- Needed: 3,000 a year of the wheel that makes the third reduction, 3:1, in a miniature servo.
- Datum: its axis, and its upper face as z 0, measured downward.
- Driven by a 12-tooth pinion: module 0.3, 20 degrees, shift +0.6, centre distance 7.20, teeth from z 0 to 1.9. Backlash about 0.016.
- It sits on the end of an 11-tooth pinion, module 0.4, shift +0.5, root 3.8 across. That pinion's teeth are shortened to 4.4 across where they enter the wheel.
- Torque 0.15 N m, reversing, in grease.
- A larger gear passes below at z 1.8, and a shaft 5.8 across stands 8.60 from the axis.

Three to one from 12 teeth gives 36, with a shift of -0.6 to keep the 7.20 centres. The tip is 11 across, which clears the neighbouring shaft by 0.2.

A width of 1.5 leaves 0.3 above the gear below. The teeth then carry 0.15 / 0.0054 = 28 N, about 1,250 MPa on the flanks. That calls for a hard surface: 16MnCr5, turned, broached, hobbed and case-hardened to 56 HRC.

The hole is broached to the pinion's own tooth form, 0.02 tight over the tips and line to line on the flanks. The press centres the wheel, and eleven small teeth carry the torque at about 35 MPa if they share it evenly. The hole's crests stop at 4.12 across, well outside the pinion's 3.8 root, so they don't ride on the fillets that the hob leaves there.

The part in build123d (millimetres):

```python
"""Third wheel."""

import math
from collections import namedtuple
from build123d import *

UP = (Align.CENTER, Align.CENTER, Align.MIN)
Gear = namedtuple("Gear", "module teeth shift tip_d thinning")
pressure_angle = 20
fine, coarse = 0.3, 0.4
close = 0.008
third_wheel = Gear(fine, 36, -0.6, 11, close)
third_pinion = Gear(coarse, 11, 0.5, 5.55, close)
serration_press = 0.02  # over the tips of a pinion's stub teeth in its wheel; the flanks fit line to line
root_fillet = 0.4  # in modules: how high the hob's fillet rises from the root


def pitch_d(gear):
    return gear.module * gear.teeth


def root_d(gear):
    return gear.module * (gear.teeth - 2.5 + 2 * gear.shift)


def crest_d(pinion):
    return root_d(pinion) + 2 * root_fillet * pinion.module


third_wheel_w = 1.5


def polar(radius, degrees):
    return radius * math.cos(math.radians(degrees)), radius * math.sin(math.radians(degrees))


def tooth_gaps(gear):
    """The gaps between involute teeth, with a tooth on +x."""
    alpha = math.radians(pressure_angle)
    base, root, tip = pitch_d(gear) / 2 * math.cos(alpha), root_d(gear) / 2, gear.tip_d / 2 + 0.02
    thickness = gear.module * (math.pi / 2 + 2 * gear.shift * math.tan(alpha)) - gear.thinning

    def half_gap(r):
        roll = math.acos(min(1, base / r))
        return 180 / gear.teeth - math.degrees(thickness / pitch_d(gear) + math.tan(alpha) - alpha - math.tan(roll) + roll)

    foot = max(base, root)
    radii = [foot + (tip - foot) * (k / 4) ** 2 for k in range(5)]
    with BuildSketch() as gap:
        with BuildLine():
            for side in (1, -1):
                Spline([polar(r, side * half_gap(r)) for r in radii])
                Line(polar(tip, side * half_gap(tip)), (tip + gear.module, 0))
                if root < foot:
                    Line(polar(root, side * half_gap(root)), polar(foot, side * half_gap(foot)))
            ThreePointArc(polar(root, -half_gap(root)), (root, 0), polar(root, half_gap(root)))
        make_face()
    with BuildSketch() as sketch:
        with PolarLocations(0, gear.teeth, start_angle=180 / gear.teeth):
            add(gap.sketch)
    return sketch.sketch


def serration(pinion):
    """The broached hole of a wheel: its pinion's teeth, shortened to their pitch circle. Its crests stand clear of the pinion's root fillets."""
    gaps = tooth_gaps(pinion)
    with BuildSketch() as sketch:
        Circle((pitch_d(pinion) - serration_press) / 2)
        add(gaps, mode=Mode.SUBTRACT)
        Circle(crest_d(pinion) / 2)
    return sketch.sketch


gear = third_wheel
width = third_wheel_w
its_pinion = third_pinion

with BuildPart() as part:
    Cylinder(gear.tip_d / 2, width, align=UP)
    extrude(tooth_gaps(gear), width, dir=(0, 0, 1), mode=Mode.SUBTRACT)
    extrude(serration(its_pinion), width, dir=(0, 0, 1), mode=Mode.SUBTRACT)

result = part.part
```
